Where two switchgear panels stand wall to wall, their earth bars must be joined so that the whole row shares one earth; each panel brings one joining piece, 500 a year. Taking the plane between the panels as zero, the two 40 × 8 copper bars lie in line and end 15 on either side of it, each with M12 holes at 35 and 75. The joining piece lies on their rear faces and passes both steel walls through slots 42 high and 10 deep, level with the bars and centred 4 behind those faces; it is pushed in by hand from the side, stays bare indoors, and must carry 25 kA for 4 s.

A straight lap joint needs nothing more than a piece of the same flat bar, so this is 40 × 8 ETP copper, sawn to 190, drilled and left bare. It passes the wall slots with 1 to spare on every side.

Its 320 mm² carry 25 kA at 78 A/mm², and 4 s heat it by (78×10⁶)² × 2.1×10⁻⁸ × 4 / 3.45×10⁶ ≈ 150 K, which bare copper stands. A 40 × 5 bar would fit the slots too, but would rise by some 600 K, as copper's resistivity trebles on the way. At the holes only 212 mm² are left, but there the lapped earth bar lies alongside and shares the current.

Two 13.5 holes at each end match the bars at 35 and 75 from the joint plane; 20 mm of copper beyond the outer ones gives the length. The edges are broken by 0.25, as the piece is handled when panels are joined.

The model, in OpenSCAD:

```openscad
/* Earth coupler. x runs to the right from this panel's middle, so the plane between the panels is x = 400;
   y runs rearward from the frame's front face, and z up from the floor. */

$fn = 96;

function both(half, middle = 0) = [middle - half, middle + half];

CLEAR_12 = 13.5;
EDGE_BREAK = 0.25;
SIDES = [-1, 1];
HALF = 400;
BEAM_HALF = 45;
ARRESTER_Y = 1250;
ARRESTER_Z = 520;
BAR_HOLES = [20, 60];
EARTH_BAR = [40, 8];
EARTH_HALF = 385;
EARTH_Y = ARRESTER_Y + BEAM_HALF;
EARTH_Z = ARRESTER_Z - 26;
EARTH_FACE = EARTH_Y + EARTH_BAR[1];
EARTH_ENDS = both(HALF - EARTH_HALF + BAR_HOLES[0] + BAR_HOLES[1], HALF);  // the coupler laps this panel's bar and the next one's
EARTH_JOINTS = [for (i = [0, 1]) for (reach = BAR_HOLES) EARTH_ENDS[i] - SIDES[i] * reach];
eps = 0.01;


// Box with all its edges chamfered
module block(xs, ys, zs, size) {
    low = [xs[0], ys[0], zs[0]];
    high = [xs[1], ys[1], zs[1]];
    hull()
        for (inset = [[0, 1, 1], [1, 0, 1], [1, 1, 0]])
            translate(low + size * inset)
                cube(high - low - 2 * size * inset);
}


// Cutter for a hole along y, chamfered at both ends
module hole(start, end, d, size) {
    r = d / 2;
    depth = end - start;
    translate([0, start, 0])
        rotate([-90, 0, 0])
            rotate_extrude()
                polygon([
                    [0, -eps],
                    [r + size + eps, -eps],
                    [r, size],
                    [r, depth - size],
                    [r + size + eps, depth + eps],
                    [0, depth + eps]
                ]);
}


module earth_bar(ends, y) {  // bar end 40
    difference() {
        block(ends, [y, y + EARTH_BAR[1]], both(EARTH_BAR[0] / 2, EARTH_Z), EDGE_BREAK);
        for (x = EARTH_JOINTS)
            translate([x, 0, EARTH_Z])
                hole(y, y + EARTH_BAR[1], CLEAR_12, EDGE_BREAK);
    }
}


earth_bar(EARTH_ENDS, EARTH_FACE);
```
